- Push key on an energy meter's face. It passes a finger's push to a switch on a live circuit board, so it must insulate.
- Datum: inner side of the face panel; outward is positive.
- Panel: 1.8 thick, with a hole of 8.4 mm.
- Lid in front: outer side at 5.5, with a hole of 9.4 mm. The key must work with this lid shut, and also stay in place with it open.
- Switch: button 3.5 mm across, top at -1.5, 1.6 N, travel 0.25 mm. It also returns the key. It must not be held pressed at rest.
- Four keys stand in a row at 10.4 mm.
- 200,000 a year, indoors, -10 to +45 °C.

With a 1.6 N push there is hardly any load, so the choice falls on a cheap, coloured, flame-retardant insulator: ABS V0, moulded in a multi-cavity tool parted at the flange.

The round stem is 8.1 mm at the panel and tapers by 0.5° for release. Its top stands at 6.3, which is 0.8 mm proud of the lid. After 0.2 mm of free play and 0.25 mm of switch travel, 0.35 mm still stands out, so the key reaches its end before a flat finger meets the lid.

A square flange of 10 mm, 1 mm thick, keeps the key behind the panel. It leaves 0.4 mm to the next flange, so the keys stop each other from turning.

The stem is cored to 5.4 mm, leaving a wall of about 1.3 mm that won't sink. A 2.2 mm post in the middle reaches down to the switch and ends 0.2 mm above its button. It is thicker than the 1.5 mm top that it hangs from, so the top may sink slightly in the middle; this shows, but doesn't hinder the push.

CAD program (OpenSCAD, mm):

```openscad
// Key. Heights count from the meter's back; the brief's datum, the panel's inner side, is at FACE_BACK.

$fn = 96;

THIN = 1.3;
RIB_DRAFT = 0.5;
FACE_BACK = 68.5;
KEY_PITCH = 10.4;
KEY_D = 8;
KEY_TOP = 74.8;
KEY_PLAY = 0.2;
COVER_T = 1.5;
MAIN_TOP = 62;
SWITCH_H = 5;
eps = 0.01;

// A round post from one level up or down to another, narrowing by the draft.
module post(d, start, end, draft = 0) {
    h = abs(end - start);
    translate([0, 0, start])
        mirror([0, 0, end < start ? 1 : 0])
            cylinder(h = h, r1 = d / 2, r2 = d / 2 - h * tan(draft));
}

// A drafted round post with its top edge rounded; its foot reaches eps lower.
module cap(d, start, end, draft, r) {
    x = d / 2 - (end - r - start) * tan(draft) - r / cos(draft);
    steps = 24;
    rotate_extrude()
        polygon(concat(
            [[0, start - eps], [d / 2, start - eps], [d / 2, start]],
            [for (i = [0 : steps])
                let (a = draft + (90 - draft) * i / steps)
                [x + r * cos(a), end - r + r * sin(a)]],
            [[0, end]]
        ));
}

module flange(size, start, end, r) {
    translate([0, 0, start])
        linear_extrude(height = end - start)
            offset(r = r)
                square(size - 2 * r, center = true);
}

stem = MAIN_TOP + SWITCH_H + KEY_PLAY;

module key() {
    difference() {
        union() {
            cap(KEY_D + 0.1, FACE_BACK, KEY_TOP, RIB_DRAFT, 1.2);
            flange(KEY_PITCH - 0.4, FACE_BACK - 1, FACE_BACK, r = 1); // square flange: the neighbours keep it upright
        }
        post(KEY_D - 2 * THIN, FACE_BACK - 1 - eps, KEY_TOP - COVER_T, RIB_DRAFT);
    }
    post(2.2, KEY_TOP - COVER_T + eps, stem, RIB_DRAFT);
}

key();
```
